- Holds a battery pack down on the flat plate of a small mobile robot, and comes off when the pack is replaced.
- Datum: the plate's top, under the pack's middle.
- Pack: 54 mm wide in the direction to be spanned, 71.4 long, 28 high, 280 g. Its plastic sleeve must not be cut.
- A soft foam pad, 5 mm thick, lies on top and should be squeezed to about 3.4 mm. It pushes back with an estimated 90 N.
- Plate: two 3.4 mm holes, 36.5 mm either side of the middle.
- Bumps and carrying by pupils, indoors.
- 500 a year.

The pack needs pressure from above and a stop on two sides, which a hat-shaped strip gives in one piece. I laser-cut it from 1.5 mm aluminium 5052 and bend it four times, feet first. Then it is anodised. The laser leaves the strip's long edges sharp, and anodising doesn't blunt them: in a bump the legs could cut the pack's sleeve. So I deburr the flat blank and round its edges to 0.3 mm before it is bent.

The inside height is 31.4 mm: the pack's 28 plus 3.4 for the squeezed foam. The feet sit flat on the plate, so the squeeze comes from the shape and not from how hard someone tightens the screws. Inside, the legs are 55 mm apart, which leaves the pack 0.5 mm on each side.

At 30 mm wide, the top bends under the foam's 90 N by M = 90 x 55 / 8 = 620 N mm, or 55 MPa, well within this alloy. The feet are 14 mm long with a 3.4 mm hole each. Their corners are rounded to 1 mm, and all bends have a 1.5 mm inside radius.

CAD program (FreeCAD, mm):

```python
"""Battery strap."""

from math import hypot
import FreeCAD as App
import Part
from FreeCAD import Vector

M3_CLEAR = 3.4
PLATE_CORNER = 1
CELL_D = 13.8
WRAP = 0.2
BATTERY_H = 2 * (CELL_D + WRAP)
FOAM_PINCHED = 3.4
THIN_T, THIN_BEND = 1.5, 1.5  # sheet, and the inside radius of its bends
STRAP_W, STRAP_SPAN, STRAP_L, STRAP_HOLES = 30, 58, 86, 73
STRAP_H = BATTERY_H + FOAM_PINCHED + THIN_T
EDGE_ROUND = 0.3  # all round the blank, before it is bent: sharp edges could cut the pack's sleeve


def corner(shape, *points):
    """The edges across the strap at these (y, z) points, on both legs."""
    centres = [(e, e.CenterOfMass) for e in shape.Edges]
    return [e for e, c in centres if abs(c.x) < 0.01 and any(hypot(abs(c.y) - y, c.z - z) < 0.01 for y, z in points)]


t, out, end = THIN_T, STRAP_SPAN / 2, STRAP_L / 2
side = [(out - t, STRAP_H - t), (out - t, 0), (end, 0), (end, t), (out, t), (out, STRAP_H)]
side += [(-y, z) for y, z in reversed(side)]
points = [Vector(-STRAP_W / 2, y, z) for y, z in side]
strap = Part.Face(Part.makePolygon(points + points[:1])).extrude(Vector(STRAP_W, 0, 0))
strap = strap.makeFillet(THIN_BEND + t, corner(strap, (out - t, 0), (out, STRAP_H)))
strap = strap.makeFillet(THIN_BEND, corner(strap, (out, t), (out - t, STRAP_H - t)))

feet = [e for e in strap.Edges
        if abs(abs(e.CenterOfMass.y) - end) < 0.01 and abs(abs(e.CenterOfMass.x) - STRAP_W / 2) < 0.01]
strap = strap.makeFillet(PLATE_CORNER, feet)

along = [e for e in strap.Edges if isinstance(e.Curve, Part.Line) and abs(e.Curve.Direction.y) > 0.999]
strap = strap.makeFillet(EDGE_ROUND, along)  # runs on along the bends, legs and ends

for y in (-STRAP_HOLES / 2, STRAP_HOLES / 2):
    strap = strap.cut(Part.makeCylinder(M3_CLEAR / 2, t + 2, Vector(0, y, -1)))

result = strap
Part.show(result)
```
